Knees and ankles of a toy robot turn on the same pin, two of each per toy, which makes 400,000 a year. It is pushed in by hand press and must never work loose.

Datum: the fork's outer face, where the pin enters; depths run inward.

- Knee: plastic fork 8.6 wide. The leg's tongue fills depths 2.2 to 6.4 and grips the pin with a split bore of 1.91.
- Ankle: plastic fork 8.8 wide. The tongue fills depths 2.3 to 6.5, with a plain eye of 2.06.
- Both forks have 2.03 bores through both cheeks, with a lead-in at the mouth.
- Nothing may stand out beyond the far face. Outside the near face there is 0.8 of room.

The pin must stay still in the fork while the tongue turns on it. The worst load is a 67 N pull on the leg, across the pin. Children handle the toy, so it must not rust or have a sharp end.

One pin for both joints keeps the bench from mixing them up. It is cold headed from C10C wire and nickel plated against rust, the cheapest way to make a headed pin in this number.

The shank is 2 mm, which runs in the plain eye and spreads the split one by 0.09 mm. Its length of 8.5 mm ends inside the narrower fork. Under 67 N the bending moment is about 33.5 N x 2.2 mm = 74 N mm, or 94 MPa, which is low for this steel.

A knurl under the head has crests of 2.1 mm, 0.07 mm over the bore, so it bites 0.035 mm into the near cheek all round. It is 1.9 mm long and stops short of the tongue, which must turn on smooth steel.

The head, 3 mm across and 0.6 high, is the stop: the press pushes until it seats. It fits the 0.8 mm of room, and its rim is bevelled. The tip is tapered to find the far bore.

CAD program (CadQuery, mm):

```python
"""Joint pin."""

import cadquery as cq

SEAM = 0.2
LEAD_IN = 0.3
JOINT_PIN = (2, 8.5, 3, 0.6, 1.9)
KNURL_RISE = 0.1


def pin_profile(d, length, head_d, head_h, knurl_l):
    """Half the section of a hinge pin. It is pressed in until its head seats; the knurl under the head is drawn as a plain band"""
    r, crest, head = d / 2, (d + KNURL_RISE) / 2, head_d / 2
    return [
        (0, -head_h),
        (head - SEAM, -head_h),
        (head, SEAM - head_h),
        (head, 0),
        (crest, 0),
        (crest, knurl_l - SEAM),
        (r, knurl_l),
        (r, length - 1.5 * LEAD_IN),
        (r - LEAD_IN, length),
        (0, length),
    ]


sizes = JOINT_PIN

result = (
    cq.Workplane("XZ")
    .polyline(pin_profile(*sizes))
    .close()
    .revolve(360, (0, 0), (0, 1))
)
```
